- Holds the fixed end of a small energy chain behind a folded steel rail in a lift mast.
- Datum: the rail's flat rear face, and the lower edge of the chain's end bracket.
- The bracket is 36 mm wide and 40 mm high, with its middle 26 mm behind the rail. Its flat back lies fore and aft, square to the rail's face.
- Two M4 screws hold it, 18 mm apart and 32 mm up. They come from the bracket's side, through 3 mm of bracket, and are 8 mm long.
- A trolley passes on the side away from the bracket: 15 mm from the bracket's back, and 8.8 mm close to the rail, where its rollers' rims stand out.
- A cover strip stands 51 mm behind the rail.
- Load: the chain's weight and a snag, 50 N downward, 10.5 mm out from the bracket's back.
- One per machine, 60 a year.

With 50 N acting 26 mm from the rail, strength hardly counts: bending gives 1 MPa. The chain also hangs 13 mm to the side of the plate's middle, and that twist gives 2 MPa of shear. The lug needs a flat face for the bracket, threads, and a way on to the rail.

I make it a plain rectangle of S235, 44 by 40 mm, welded to the rail by its front edge. It backs the bracket over its full height and ends flush with the bracket's rear edge, 7 mm short of the cover strip.

The plate is 4.76 mm thick, which gives the M4 screws more than six turns. With the bracket's 3 mm that makes 7.8 mm, so an 8 mm screw ends almost flush. No nut stands out toward the trolley, which passes 10 mm from the plate, and 4 mm at its rollers' rims.

CAD program (build123d, mm):

```python
"""Carrier lug. Carries the energy chain's fixed end behind the left rail.

x runs rearward, y to the right, toward the trolley, and z up. The rail's rear face is at x = 72,
the bracket's back at y = 0 and its lower edge at z = 0.
"""

from build123d import *

Y = Vector(0, 1, 0)
Z = Vector(0, 0, 1)
T_PLATE = 4.76
RAIL_X = (-45, 72)
CARRIER_X = 98
CARRIER_END = (36, 40, 3)
CARRIER_SCREWS = ((-9, 32), (9, 32))


def at(point, way=Z):
    """A place whose z axis points that way."""
    return Plane(Vector(point), z_dir=way).location


def across(y):
    """The upright plane at y; it extrudes to the left."""
    return Plane.XZ.offset(-y)


def pins(d, way, length, *starts, mode=Mode.ADD):
    with Locations(*[at(p, way) for p in starts]):
        Cylinder(d / 2, length, align=(Align.CENTER, Align.CENTER, Align.MIN), mode=mode)


def holes(d, way, depth, *mouths):
    pins(d, way, depth, *mouths, mode=Mode.SUBTRACT)


def outline(points, radius=0):
    with BuildSketch() as sketch:
        with BuildLine():
            Polyline(*points, close=True)
        make_face()
        if radius:
            fillet(sketch.vertices(), radius)
    return sketch.sketch


def make_plate(points, t, radius=0):
    """A plain upright plate, from y = 0 to t."""
    with BuildPart() as plate:
        with BuildSketch(across(t)):
            add(outline(points, radius))
        extrude(amount=t)
    return plate.part


rear, high = CARRIER_X + CARRIER_END[0] / 2, CARRIER_END[1]
with BuildPart() as lug:
    add(make_plate([(RAIL_X[1], 0), (rear, 0), (rear, high), (RAIL_X[1], high)], T_PLATE))
    holes(4, Y, T_PLATE, *[(CARRIER_X + x, 0, z) for x, z in CARRIER_SCREWS])

result = lug.part
```
